Two connections on the flat deck of a laboratory vacuum pump must be held down on their O-rings by one piece. From the deck's middle, their round feet, 34 mm across and 3 mm thick, sit 41 mm to either side; one carries a 30 mm flange rim that the piece must pass over in assembly, the other a turning cap with an 18 mm skirt, and two M5 threads in the deck lie 15 mm either side of the middle. The deck offers 38 mm between handle and oil case and is 126 mm long. A push on the valve above puts 5 N·m on the first foot. Yearly need: 3,000.

The screws sit between the feet, so this piece works as a beam that reaches outward over both. I make it 9 mm thick and die-cast it in A380, with pockets 5.8 mm deep underneath to keep the walls even.

Each foot lies in a milled recess 34.4 mm wide and 2.85 mm deep. The foot therefore stands 0.15 mm proud, and the screws bend the plate onto it before it can rest on the deck. I estimate about 1 kN a foot, still to be tested. The 5 N·m, tipping the foot about its edge, needs 5,000 / 17 = 294 N.

A bent plate would press hardest on the side toward the screws and tilt the foot. I ease the ledge by 0.3 mm there, so it bears across each foot's middle. Under the cap the opening is smaller and the ledge reaches further in, to 10.3 mm from the foot's middle. An ease 5 mm wide on a radius of 15 mm, enough for the flanged foot, would leave a strip 2.2 mm wide under the cap. The plate would press on that strip, 12.5 mm from the foot's middle and only 13.5 mm from the screw instead of 26, and the estimate of 1 kN a foot would not hold. Both eases are therefore 8 mm wide on a radius of 13.5 mm, which leaves no strip and lets one cutter mill both.

The openings are 30.5 and 20 mm at the top and widen downward as draft. Countersinks take the screw heads flush.

CAD program (build123d, mm):

```python
"""Top plate."""

from functools import cache
from math import radians, tan
from build123d import *

UP = (0, 0, 1)
DOWN = (0, 0, -1)
SIDES = (-1, 1)

class Bore:
    """A hole to drill; its kind is drill, flat, ream, tap or sink."""
    def __init__(self, at, way, d, depth, kind="drill"):
        self.at, self.way, self.d, self.depth, self.kind = at, way, d, depth, kind

PITCH = {2.5: 0.45, 3: 0.5, 4: 0.7, 5: 0.8, 6: 1, 8: 1, 12: 1.5, 14: 1.5}


def slope(length, angle):
    return length * tan(radians(angle))


HALF_W = 63
DECK_Z = 162
TOP_Z = 171
DRAFT = 1.5
STOCK = 0.5
CAST_R = 0.8
BEVEL = 4.5
KF_R = 15
HEAD_X = -38
PORT_Y = 41
FOOT_D = 34
FOOT_T = 3
NIP, FOOT_ROOM, EASE_W, EASE_DEEP = 0.15, FOOT_D + 0.4, 8, 0.3  # the feet stand proud of the top plate, which is meant to clamp each with about 1 kN
EASED = [(13.5, a, a + 140) for a in (20, 200)]  # reaches past the ledge's inner edge under the cap, 10.3 from the foot's middle
DECK_SCREWS = (-15, 15)
TOP_PLATE_HOLES = [h for y in DECK_SCREWS for h in (Bore((0, y, TOP_Z - DECK_Z), DOWN, 5.5, 10), Bore((0, y, TOP_Z - DECK_Z), DOWN, 11.2, 5.6, "sink"))]


def facing(at, way):
    return Plane(at, z_dir=way).location


def turned(points):
    """A solid of revolution about z."""
    with BuildPart() as solid:
        with BuildSketch(Plane.XZ) as outline:
            Polygon(*[p[:2] for p in points], align=None)
            for r, z, corner in (p for p in points if len(p) == 3):
                fillet(outline.vertices().sort_by_distance((r, z, 0))[0], corner)
        revolve(axis=Axis.Z)
    return solid.part


def peg(at, way, d, length, draft=DRAFT):
    """A drafted boss or core pin."""
    return facing(at, way) * turned([(0, 0), (d / 2, 0), (d / 2 - slope(length, draft), length), (0, length)])


def pilot(hole):
    """Diameter and depth of the drill that makes a hole, or goes before its tap or reamer."""
    if hole.kind == "tap":
        return hole.d - PITCH[hole.d], hole.depth + 2 * PITCH[hole.d]
    return (round(hole.d - 0.2, 1), hole.depth + 1) if hole.kind == "ream" else (hole.d, hole.depth)


def drill(holes):
    for hole in holes:
        d, depth = pilot(hole)
        outline = [(0, 0), (hole.d / 2, 0), (hole.d / 2, hole.depth), (d / 2, hole.depth), (d / 2, depth), (0, depth + slope(d / 2, 20) * (hole.kind != "flat"))]
        outline = [(0, 0), (hole.d / 2, 0), (0, hole.depth)] if hole.kind == "sink" else list(dict.fromkeys(outline))
        add(facing(hole.at, hole.way) * turned(outline), mode=Mode.SUBTRACT)


def core_out(way, deep, taper):
    """Sinks the last sketch as drafted pockets with rounded floors."""
    cores = extrude(amount=deep, dir=way, taper=taper, mode=Mode.PRIVATE).solids()
    add([core.fillet(CAST_R, core.faces().sort_by(Axis((0, 0, 0), way))[-1].edges()) for core in cores], mode=Mode.SUBTRACT)


def arc_slot(arc, width, mode=Mode.ADD):
    r, first, last = arc
    SlotArc(Edge.make_circle(r, start_angle=first, end_angle=last), width, mode=mode)


@cache
def top_plate_casting():
    high = TOP_Z - DECK_Z
    with BuildPart() as plate:
        with BuildSketch():
            Rectangle(-HEAD_X - 0.2, 2 * HALF_W)
        extrude(amount=high, taper=DRAFT)
        chamfer(plate.edges().group_by(Axis.Z)[-1].filter_by(lambda e: e.length < HALF_W), BEVEL)
        chamfer(plate.faces().sort_by(Axis.X)[0].edges().filter_by(lambda e: e.center().Z > 1), 2)
        add([peg((0, s * PORT_Y, 0), UP, FOOT_ROOM - 0.6, FOOT_T - NIP - STOCK, 3) for s in SIDES], mode=Mode.SUBTRACT)
        add([peg((0, -PORT_Y, high), DOWN, 2 * KF_R + 0.5, high, -3), peg((0, PORT_Y, high), DOWN, 20, high, -3)], mode=Mode.SUBTRACT)
        with BuildSketch():
            RectangleRounded(8, 16, 3)
            with GridLocations(21, 0, 2, 1):
                RectangleRounded(5.5, 44, 2.5)
        core_out(UP, 5.8, 4)
    return plate.part


with BuildPart() as plate:
    add(top_plate_casting())
    for s, eased in zip(SIDES, EASED):
        add(peg((0, s * PORT_Y, 0), UP, FOOT_ROOM, FOOT_T - NIP, 0), mode=Mode.SUBTRACT)
        with BuildSketch(Plane((0, s * PORT_Y, 0))):  # the ledge is eased toward the screws, so that it bears across the foot's middle
            arc_slot(eased, EASE_W)
        extrude(amount=FOOT_T - NIP + EASE_DEEP, dir=UP, mode=Mode.SUBTRACT)
    drill(TOP_PLATE_HOLES)

result = plate.part
```
